A drawer leaves an instrument through a window that must be dark when shut. Design the plate that closes it; the drawer pushes it open and springs pull it back.

From the window's centre, (left, up) in mm, as the user sees it:
- A foam frame, 192 x 123 outside, pushes back with 6 N when squeezed by 1.5 mm.
- Two 8 mm guide rods with M4 threads in their ends: (0.5, -66) and (-69.5, -66).
- Two 10 mm magnetic catches, 15 N each: (-34.5, -68) and (48.5, -68). An inductive sensor: (70.5, -68).
- A decorative front cover holds on by four small magnets, 24 N in all, at (76.5 and -51.5, 39 and -41). Its two 7.9 mm pegs enter at (88.5, -68) and (-85.5, -68).
- Room: 116 left, 97.5 right, 65 up, 79 down.

The front cover is pulled off by hand. 600 a year.

Six magnets and a sensor act on this plate, so it is plain steel: they need no separate keepers or target. It is laser-cut and powder-coated against rust.

The plate is 199.5 x 140 mm. It covers the foam on all sides and extends below it, where rods, catches, sensor and pegs lie outside the dark window.

Thickness follows from the pull on the upper magnets. The plate is held along its lower edge, and 12 N acts about 105 mm higher. At 3 mm it bends F L³ / (3 E I) = 0.05 mm. At 1 mm it would bend 1.3 mm, nearly all of the foam's squeeze, and could let light in each time the cover is pulled.

Two 4.5 mm holes take the rods' screws. Two 8.4 mm holes give the pegs about 0.25 mm all round, so the cover finds its place easily. The corners have a radius of 2 mm.

The part in CadQuery (millimetres):

```python
"""Shutter. Steel plate behind the front cover. The drawer pushes it out; its springs draw it shut while the drawer goes on inward.

x runs into the instrument, y to the user's left and z up. The window's centre is at y = -48.5, z = 219.
"""

import cadquery as cq

DRAWER_X = -36
SHUTTER_RODS, SHUTTER_Z, SHUTTER_THICK = (-48, -118), 153, 3
COLLAR_EDGES = (-145.5, 54, 143, 283)
SILL_Z = 151
PEGS = [(40, SILL_Z), (-134, SILL_Z)]
CLEARANCE = 4.5  # M4 shutter screws

y0, y1, z0, z1 = COLLAR_EDGES

result = (
    cq.Workplane("YZ", origin=(DRAWER_X - SHUTTER_THICK, 0, 0))
    .moveTo(y0, z0)
    .rect(y1 - y0, z1 - z0, centered=False)
    .extrude(SHUTTER_THICK)
    .edges("|X")
    .fillet(2)
    .pushPoints(PEGS)
    .circle(8.4 / 2)
    .cutBlind(SHUTTER_THICK)
    .pushPoints([(y, SHUTTER_Z) for y in SHUTTER_RODS])
    .circle(CLEARANCE / 2)
    .cutBlind(SHUTTER_THICK)
)
```
